This part covers the LEDs of a ring lamp and turns their points into one even band of light; 50,000 a year. It closes a ring-shaped ABS tray whose middle line has a radius of 136.5 mm. From the tray's back, its two walls stand 11 mm either side of that line and end at a height of 21 mm; the LED boards' faces lie at 17 mm. Eight barbs on the outer wall, evenly spaced with the first at 22.5 degrees, stand out 1.1 mm, are 3 degrees long and have flat undersides at 19 mm. The part goes on from the front by hand, with no tools, and must stay on when the lamp is knocked. The lamp gives off about 6 W of heat indoors.

Opal polycarbonate scatters the light, stands the warmth and is tough enough to snap over barbs. I mould it as a ring of 300 mm outside and 246 mm inside.

The front is half an ellipse, 12 mm high with a wall of 1.7 mm at the crown. The arch holds the plastic well off the LEDs, so the points blend. Its inner edge rests on the tray's rim.

Two skirts, 4 mm deep, reach down over the tray's walls with 0.4 mm of play. Two rings this large, in different plastics, don't shrink alike, and a close fit would bind on one side.

Eight windows 10 mm wide in the outer skirt catch the barbs, which engage by 1.1 − 0.4 = 0.7 mm. The windows lie in pairs facing four square directions, so four slides form all eight.

The model, in FreeCAD:

```python
"""Diffuser."""

from math import cos, pi, radians, sin

import FreeCAD as App
import Part
from FreeCAD import Vector

RING_D, RING_BORE, RING_DEPTH = 300, 246, 33
RING_R = (RING_D + RING_BORE) / 4
TRAY_HALF = 11
TRAY_H = 21
SKIRT_Z = 17
DOME_T = 1.7
SKIRT_PLAY, DOME_SEAT = 0.4, 0.7  # room for the unlike shrinkage of the two rings
BARB = 1.1
BARB_Z = 19
BARB_OFF = 22.5
WINDOW_W = 10
SNAP_PLAY = 0.25

ORIGIN, X_AXIS, Z_AXIS = Vector(0, 0, 0), Vector(1, 0, 0), Vector(0, 0, 1)


def polar(r, angle):
    return Vector(r * cos(radians(angle)), r * sin(radians(angle)), 0)


def snap_windows():  # one quarter's pair, toward +x
    p = polar(RING_R + TRAY_HALF, BARB_OFF)
    return Part.makeCompound([
        Part.makeBox(
            60, WINDOW_W, TRAY_H - BARB_Z + SNAP_PLAY,
            Vector(p.x - 4, y - WINDOW_W / 2, BARB_Z - SNAP_PLAY),
        )
        for y in (-p.y, p.y)
    ])


def half_ellipse_ring(x_radius, z_radius):
    arc = Part.ArcOfEllipse(Part.Ellipse(ORIGIN, x_radius, z_radius), 0, pi)
    base = Part.LineSegment(Vector(-x_radius, 0, 0), Vector(x_radius, 0, 0))
    face = Part.Face(Part.Wire([arc.toShape(), base.toShape()]))
    face.rotate(ORIGIN, X_AXIS, 90)
    face.translate(Vector(RING_R, 0, TRAY_H))
    return face.revolve(ORIGIN, Z_AXIS, 360)


half, dome, skirt = (RING_D - RING_BORE) / 4, RING_DEPTH - TRAY_H, TRAY_HALF + SKIRT_PLAY
diffuser = half_ellipse_ring(half - 0.1, dome).cut(
    half_ellipse_ring(TRAY_HALF - DOME_SEAT, dome - DOME_T)
)

for s in (-1, 1):  # skirts over the housing's walls
    profile = [
        Vector(RING_R + s * x, 0, z)
        for x, z in (
            (half, SKIRT_Z),
            (half - 0.1, TRAY_H),
            (skirt - 0.05, TRAY_H),
            (skirt, SKIRT_Z + 1),
            (TRAY_HALF + BARB, SKIRT_Z),
        )
    ]
    face = Part.Face(Part.makePolygon(profile + profile[:1]))
    diffuser = diffuser.fuse(face.revolve(ORIGIN, Z_AXIS, 360))
diffuser = diffuser.removeSplitter()

for angle in (0, 90, 180, 270):
    windows = snap_windows()
    windows.rotate(ORIGIN, Z_AXIS, angle)
    diffuser = diffuser.cut(windows)

result = diffuser.removeSplitter()
Part.show(result)
```
